- Finger-tightened nut that clamps the delivery tube to a laboratory dosing pump.
- Datum: front face of the pump's threaded boss, outward positive, all on one axis.
- Boss: M12 x 1 male thread from 0 back to -8.7 mm. The pump's wide shell begins at -9.7 mm.
- On the boss lies a liner's flange, 10.4 mm across, up to 1.5 mm.
- In the liner sits a ferrule round the tube. It is 6.4 mm across up to a square shoulder at 10 mm, then 4.6 mm across up to 13.5 mm. The nut must push on that shoulder.
- Tightening torque 0.3 N·m, by fingers alone; undone for cleaning.
- Drips of water, ethanol, acids, dilute alkalis and solvents at 10 to 30 °C.
- 1,500 a year are needed.

Fingers must give 0.3 N·m, so the grip is 17 mm across: 300 / 8.5 = 35 N round the edge, shared by two fingers. Fourteen flutes about 0.6 mm deep stop it slipping when wet.

The nut is moulded in PP, which stands the drips, though concentrated nitric acid attacks it and must be wiped off at once. Its M12 thread is formed on an unscrewing core. It overlaps the boss by 8.2 mm, about eight turns. Its rear face stays 1.5 mm off the shell, and the boss's thread runs 0.5 mm past it, so there is half a turn left for tightening.

Inside, the thread runs past the flange. The bore then narrows to a step at 10 mm that meets the ferrule's shoulder. The thread presses with about 300 / (0.2 x 12) = 125 N. On the 14 mm² of contact that is 9 MPa, which PP bears.

The nose tapers outside as the bore tapers inside. Walls there stay between about 1.3 and 2.5 mm, which limits sinks. Its 4.8 mm opening lets the ferrule's 4.6 mm stem through.

The model, in build123d:

```python
"""Outlet nut; z runs outward, and the boss's front face, the brief's datum, lies at z = 28.5."""

from math import radians, tan
from build123d import *

DRAFT = 0.75
NUT_Z, NUT_D, NUT_M, NUT_FLUTES, NUT_SEAT = (20.3, 32, 42), 17, (12, 1), 14, 38.5
NIPPLE_END = 30
CUT = Mode.SUBTRACT


def peg(d, start, end, draft=0.0):
    """A pin along z, d across at its start, that narrows toward its end by the draft."""
    pin = Plane((0, 0, start), z_dir=(0, 0, end - start))
    length = abs(end - start)
    return Solid.make_cone(d / 2, d / 2 - length * tan(radians(draft)), length, pin) if draft else Solid.make_cylinder(d / 2, length, pin)


def spun(outline, bore=0.0):
    """An outline of (r, z) turned about z, round a plain bore."""
    with BuildPart() as body:
        with BuildSketch(Plane.XZ):
            Polygon((bore / 2, outline[0][1]), *outline, (bore / 2, outline[-1][1]), align=None)
        revolve(axis=Axis.Z)
    return body.part


start, shoulder, nose = NUT_Z
with BuildPart() as nut:
    add(spun([(NUT_D / 2, start), (NUT_D / 2 - 0.2, shoulder), (7, shoulder + 0.6), (3.7, nose)], 4.8))
    with PolarLocations(NUT_D / 2 + 0.1, NUT_FLUTES, 180 / NUT_FLUTES):
        add(peg(1.5, start, shoulder + 1, -DRAFT), mode=CUT)
    add(spun([(NUT_M[0] / 2, start), (NUT_M[0] / 2, NIPPLE_END + 0.8), (3.5, NUT_SEAT - 2), (3.4, NUT_SEAT)]), mode=CUT)

result = nut.part
```
